This piece joins a drone's arm tube to its rotor motor and houses a signal lamp below. Datum: the motor's axis, z up, with the mounting face at z = −11; x points outward along the arm.

- Tube: 12 mm outside, its axis running from (−36.8, −16.2) to (−20.0, −13.6) in x and z, so rising 9°. A 2 x 5 mm upright dowel at x = −24, top at z = −5.1, clocks it; a cap of 10.6 x 8.6 mm hides the dowel.
- Motor: 24 mm foot, 27.8 mm turning bell from z = −5 up, four M3 x 6 screws from below on a 16 x 19 mm cross at 45°. Its shaft ends 2.1 mm below the foot and carries a 6 mm clip there.
- Lamp board: 25 x 1 mm, top at z = −17, two 2.2 mm screws at y = ±8.5. Its lens is 28.2 mm across.
- Three motor wires and two lamp wires come through the tube.

Thrust reaches 7.7 N and torque 0.15 N m. Outdoors, painted, 360,000 a year.

The tube's angle against the motor sets the rotor's lean, so the pod must hold both truly. It is moulded in glass-filled nylon, and the 12.1 mm tube bore is drilled afterwards in a jig. That avoids a drafted socket and leaves 0.05 mm all round for glue. Full thrust bends the joint with 7.7 N x 37 mm = 0.28 N m, over 17 mm of tube.

The body is a cup with a neck. A 2 mm floor carries the motor, and the M3 x 6 screws leave 4 mm for its thread. The cup's bore is 31.6 mm at the rim and clears the bell by about 1.7 mm. A 7.5 mm hole passes the shaft's clip.

Below the floor, two 5 mm bosses carry the lamp board, and a stepped bore seats the lens. A window toward the neck passes the motor's wires. The neck is cored from below beside the cable way to avoid thick nylon. The two deeper cores start at x = −18.3, past the end of the drilled tube bore, which leaves about 0.9 mm of wall and room for their 0.8 mm corner radii. From x = −21.2 they would break into the bore over its last 2 mm, where glue could run out and wet get in. Small pockets beside cap and lens take their gate marks.

CAD program (CadQuery, mm):

```python
"""Motor pod."""

import math
import cadquery as cq

SIDES = (1, -1)
DRAFT = 1
SCREW_PILOT = 1.75
BOSS_D = 5
M3_CLEAR = 3.4
TUBE_D = 12
BOND = 0.1
EDGE_R = 0.6  # at the neck's mouth
ARM_R = 95
ARM_RISE = 15
MOTOR_R, RIM_Z, MOTOR_LEAN = 240, 49.5, 6
ARM = cq.Location((ARM_R, 0, 0), (0, -ARM_RISE, 0))
POD = cq.Location((MOTOR_R, 0, RIM_Z), (0, -MOTOR_LEAN, 0))
TUBE_S = (17, 131)
CUP_RIM, CUP_BORE, CUP_WAIST, CUP_FOOT = 16.9, 15.8, (17.8, -13), (15.3, -20.5)
CUP_FLOOR = (-13, -11)
LAMP_BORE = 13.7
LAMP_Z = -17
LENS_SEAT = (14.3, -19)
LENS_RIM = LENS_SEAT[0] - 0.2
LAMP_SCREWS = [(0, 8.5), (0, -8.5)]
NECK_ROWS = [(-39, 7.2, 2, -9.4), (-34, 7.4, 2.2, -7.8), (-29, 7.8, 2.7, -5.5), (-24, 8.5, 3.3, -2.9), (-20, 9.7, 3.6, -1), (-16, 12, 3.8, 0.2), (-12, 14, 3.4, 0.4), (-8, 14.4, 3, 0.4)]  # x, half width, fullness, top
NECK_MOUTH_S, NECK_UNDER = 114, 7.4
POD_PIN, POD_PIN_X, POD_PIN_TOP = (2, 5), -24, -5.1  # the dowel under the cap that clocks the pod on its tube
BADGE_X, BADGE_LEAN, BADGE_SIZE = -24.6, 26.5, (10.6, 8.6, 1.4)
BADGE = cq.Location((BADGE_X, 0, -3.2), (0, -BADGE_LEAN, 0))
VESTIGE = (3, 0.7)  # width and depth of the pockets for the gates of cap and lens
MOTOR_SCREWS = [(d * math.cos(math.radians(a)) / 2, d * math.sin(math.radians(a)) / 2) for a, d in ((45, 16), (135, 19), (225, 16), (315, 19))]  # 16 x 19 cross
BASE_D = 24
CLIP = (2.3, 6, 0.6)


def tan(degrees):
    return math.tan(math.radians(degrees))


def post(d, z0, z1, at=(0, 0), draft=DRAFT):
    """A round boss or pin, d across at z0, that narrows toward z1."""
    high = abs(z1 - z0)
    return cq.Solid.makeCone(d / 2, d / 2 - high * tan(draft), high, cq.Vector(*at, z0), cq.Vector(0, 0, z1 - z0))


def holes(d, z0, z1, points):
    """Straight round holes, d across."""
    return cq.Workplane("XY", origin=(0, 0, z0)).pushPoints(points).circle(d / 2).extrude(z1 - z0)


def block(xs, ys, z0, z1, r, draft=DRAFT):
    """A pad or pocket over xs and ys at z0, with corner radius r, that narrows toward z1."""
    wide, deep = abs(xs[1] - xs[0]), abs(ys[1] - ys[0])
    less = abs(z1 - z0) * tan(draft)
    first = cq.Sketch().rect(wide, deep).vertices().fillet(r)
    last = cq.Sketch().rect(wide - 2 * less, deep - 2 * less).vertices().fillet(max(r - less, r / 4))
    return (
        cq.Workplane("XY", origin=(sum(xs) / 2, sum(ys) / 2, z0))
        .placeSketch(first, last.moved(cq.Location((0, 0, z1 - z0))))
        .loft(ruled=True)
    )


def turned(profile, angle=360):
    """A profile of (radius, z), revolved about Z."""
    return cq.Workplane("XZ").polyline(profile).close().revolve(angle, (0, 0, 0), (0, 1, 0))


def ring(inner, outer, z0, z1, angle=360, middle=180):
    """A tube between two radii, or a sector of it about the angle middle."""
    profile = [(inner, z0), (outer, z0), (outer, z1), (inner, z1)]
    return turned(profile, angle).rotate((0, 0, 0), (0, 0, 1), middle - angle / 2)


def above(place):
    """The space above the XY plane of a location."""
    return cq.Workplane(cq.Plane(place)).box(400, 400, 200, centered=(True, True, False))


def section(x, wide, z0, z1, full, mid=0):
    """An outline across X: widest at mid, from where it leans in by the draft. full: 2 is an ellipse, 6 nearly square."""
    edges = []
    for high in (z1 - mid, z0 - mid):
        lean, n = tan(2) * abs(high), full if high > 0 else min(full, 3 + (full - 3) / 2)
        turns = [math.pi * k / 12 for k in range(13)]
        rays = [(abs(math.cos(t)) ** n + abs(math.sin(t)) ** n) ** (-1 / n) for t in turns]
        points = [cq.Vector(x, (wide - lean * r * math.sin(t)) * r * math.cos(t), mid + high * r * round(math.sin(t), 9)) for t, r in zip(turns, rays)]
        edges.append(cq.Edge.makeSpline(points, [cq.Vector(0, -lean, way * high).normalized() for way in (1, -1)]))
    return cq.Wire.assembleEdges(edges)


def rounded_end(radius):
    """What the end of a tube's socket loses to its rounded edge. Z runs out of the mouth."""
    end = turned([(0, -2), (radius + 1.2, -2), (radius - 0.3, 0), (0, 0)]).edges(">Z").fillet(EDGE_R)
    return holes(2 * radius + 4, -2, 1, [(0, 0)]).cut(end)


POD_TUBE = POD.inverse * ARM * cq.Location((0, 0, 0), (0, 90, 0))  # Z along the arm, in the pod's frame
TUBE_X, _, TUBE_Z = POD_TUBE.toTuple()[0]


def neck_line(x):
    """The height of the pod's widest line."""
    return min(TUBE_Z + (x - TUBE_X) * tan(ARM_RISE - MOTOR_LEAN), CUP_WAIST[1])


POD_FLOOR = cq.Vector(*(POD_TUBE * cq.Location((0, 0, TUBE_S[1]))).toTuple()[0]) - cq.Vector(0, 0, 1.6)
POD_WAY, POD_BORE_S = 8.2, TUBE_S[1] + 0.3


def pod_blank():
    """The pod without the tube's bore and the leads' way."""
    neck = cq.Workplane(obj=cq.Solid.makeLoft([section(x, wide, neck_line(x) - NECK_UNDER + max(x + 16, 0) * 0.2, top, full, neck_line(x)) for x, wide, full, top in NECK_ROWS]))
    mouth = POD_TUBE * cq.Location((0, 0, NECK_MOUTH_S))
    neck = (
        neck.intersect(above(mouth))
        .cut(rounded_end(NECK_UNDER).val().moved(mouth * cq.Location((0, 0, 0), (180, 0, 0))))
        .cut(above(cq.Location()))
    )
    cup = (
        cq.Workplane("XZ")
        .moveTo(*CUP_FOOT)
        .lineTo(0, CUP_FOOT[1])
        .lineTo(0, 0)
        .lineTo(CUP_RIM, 0)
        .radiusArc(CUP_WAIST, 160)
        .radiusArc(CUP_FOOT, 15)
        .close()
        .revolve(360, (0, 0, 0), (0, 1, 0))
    )
    pod = neck.union(cup)

    # The motor's cup above the floor, the lamp's room below it
    pod = pod.cut(post(2 * CUP_BORE, 0, CUP_FLOOR[1], draft=2))
    pod = pod.cut(turned([(0, CUP_FLOOR[0]), (LAMP_BORE, CUP_FLOOR[0]), (LAMP_BORE + 0.1, LENS_SEAT[1]), LENS_SEAT, (LENS_SEAT[0] + 0.05, -23), (0, -23)]))
    for at in LAMP_SCREWS:
        pod = pod.union(post(BOSS_D, CUP_FLOOR[0], LAMP_Z, at))
    pod = (
        pod.cut(holes(SCREW_PILOT, LAMP_Z, CUP_FLOOR[1], LAMP_SCREWS))
        .cut(holes(M3_CLEAR, *CUP_FLOOR, MOTOR_SCREWS))
        .cut(holes(CLIP[1] + 1.5, *CUP_FLOOR, [(0, 0)]))
    )
    for a in (0, 60, 120, 240, 300):
        pod = pod.cut(ring(BASE_D / 2 + 0.2, LAMP_BORE - 0.1, *CUP_FLOOR, 36, a))
    pod = pod.cut(ring(BASE_D / 2 + 0.2, CUP_RIM, CUP_FLOOR[0], 0, 23).intersect(cq.Workplane(obj=post(2 * CUP_BORE, 0, CUP_FLOOR[0], draft=2))))  # the motor leads' window

    # The neck is cored from below beside the leads' way, past the end of the tube's drilled bore
    (x0, y0), (x1, y1), width = (-17.6, 6.4), (-14.2, 10), 2.2
    for s in SIDES:
        slot = (
            cq.Workplane("XY", origin=((x0 + x1) / 2, s * (y0 + y1) / 2, -22))
            .slot2D(math.hypot(x1 - x0, y1 - y0) + width, width, s * math.degrees(math.atan2(y1 - y0, x1 - x0)))
            .extrude(13, taper=DRAFT)
        )
        pod = pod.cut(block((-18.3, -16.6), (s * 5, s * 7.4), -22, -4.6, 0.8)).cut(slot)

    # The cap's recess, and the cored pocket and the dowel's hole under it
    under = BADGE * cq.Location((0, 0, -BADGE_SIZE[2]))
    grow = 0.12
    long, side = BADGE_SIZE[0] * math.cos(math.radians(BADGE_LEAN)) / 2 + grow, BADGE_SIZE[1] / 2
    recess = block((BADGE_X - long, BADGE_X + long), (-side - grow, side + grow), -10, 2, 2 + grow, 0)
    pod = pod.cut(recess.intersect(above(under)))
    over_tube = POD_TUBE * cq.Location((-TUBE_D / 2 - 1.3, 0, 0), (0, -90, 0))
    pod = pod.cut(block((-26.6, -20.6), (-2.9, 2.9), -9, 0, 1, -1).intersect(above(over_tube)))
    pod = pod.cut(holes(POD_PIN[0] + 0.05, POD_PIN_TOP - POD_PIN[1] - 1, 0, [(POD_PIN_X, 0)]))

    # Pockets for the gates' vestiges: beside the cap, and in the lens's seat under the neck
    wide, deep = VESTIGE
    x = under.toTuple()[0][0]
    gate = block((x - wide / 2, x + wide / 2), (side - deep, side + deep), -10, 2, 0.5, 0)
    pod = pod.cut(gate.intersect(above(under * cq.Location((0, 0, -deep / 2)))))
    return pod.cut(block((-LENS_RIM - deep, -LAMP_BORE + 1), (-wide / 2, wide / 2), LENS_SEAT[1], -23, 0.5, -DRAFT))


# The tube's bore, drilled after moulding, and the cored way for the leads
bore = TUBE_D / 2 + BOND / 2
tube_bore = turned([(0, NECK_MOUTH_S - 0.1), (bore + 0.35, NECK_MOUTH_S - 0.1), (bore, NECK_MOUTH_S + 0.25), (bore, POD_BORE_S), (0, POD_BORE_S + bore / tan(59))])
leads_way = post(POD_WAY, 0, -POD_FLOOR.x - LAMP_BORE + 1.2)

result = (
    pod_blank()
    .cut(tube_bore.val().moved(POD_TUBE))
    .cut(leads_way.moved(cq.Location(POD_FLOOR.toTuple(), (0, 90, 0))))
)
```
